Two of these carry a robot's free-running front wheels, 120 a year, in rain and mud.

Datum: the wheel's mid-plane, outward positive.
- The wheel turns on two 6004 bearings (20 mm bore, inner rings 27 mm across), from −19 to −7 and from +7 to +19.
- A loose spacer fills the way from the inner bearing to the end of the axle beam at −42.
- The beam has a 20 mm bore, 50 mm deep from that end. An M6 screw comes in from above at −63 and must hold the part against pull and turning.
- The wheel's cover leaves free room outside the bearings to +30.

The wheel presses with 470 N at the mid-plane. It must come off with one screw.

One turned piece can be both shaft and end stop. The 19.98 mm shank runs from −86 to +19, through both bearings and 44 mm into the beam. A 26 mm head, 4 mm thick, holds the outer bearing. It is smaller than the 27 mm inner ring, so it cannot rub on the seal or the turning part.

The highest bending is at the beam's end: 470 N × 42 mm = 19.7 N m on 785 mm³, or 25 MPa. That leaves ample room for knocks.

An M6 thread passes right across the shank at −63. The single screw from above fixes it both ways, and once it is out the stub comes away with its wheel. The shank stops 6 mm short of the bore's bottom, so the spacer sets the wheel's place.

303 stainless turns and taps well and needs no plating on the bearing seats.

CAD program (build123d, mm):

```python
"""Stub axle."""

import math
from build123d import *

WHEEL_Y = 268
OMNI_HALF = 19
BEAM_HALF = 226
BEAM_PIN_Y = 205
STUB_D = 20
STUB_IN = 44
CUT = Mode.SUBTRACT
DOWN = (Align.CENTER, Align.CENTER, Align.MAX)


def outline(points, plane=Plane.XY):
    """A face through the points; a third number rounds that corner."""
    face = Face(Wire.make_polygon([p[:2] for p in points]))
    for x, y, r in (p for p in points if len(p) > 2 and p[2]):
        face = face.fillet_2d(r, [min(face.vertices(), key=lambda v: math.hypot(v.X - x, v.Y - y))])
    return plane * face


def turned(profile, mode=Mode.ADD, plane=Plane.XY):
    """Revolves (diameter, z) points; a third number chamfers that corner."""
    corners, points = [Vector(p[0] / 2, p[1]) for p in profile], []
    for k, (p, corner) in enumerate(zip(profile, corners)):
        near = (corners[k - 1], corners[(k + 1) % len(corners)])
        points += [corner + (q - corner).normalized() * p[2] for q in near] if len(p) > 2 else [corner]
    revolve(plane * outline([(p.X, p.Y) for p in points], Plane.XZ), Axis(plane.origin, plane.z_dir), mode=mode)


def holes(plane, spots, d, depth):
    with Locations(plane), Locations(*spots):
        Cylinder(d / 2, depth, align=DOWN, mode=CUT)


STUB_END = BEAM_HALF - STUB_IN - WHEEL_Y

with BuildPart() as stub:
    turned([(0, STUB_END), (STUB_D - 0.02, STUB_END, 1), (STUB_D - 0.02, OMNI_HALF), (26, OMNI_HALF), (26, OMNI_HALF + 4, 1), (0, OMNI_HALF + 4)])
    holes(Plane.YZ.offset(STUB_D / 2), [(0, BEAM_PIN_Y - WHEEL_Y)], 6, STUB_D)

result = stub.part
```
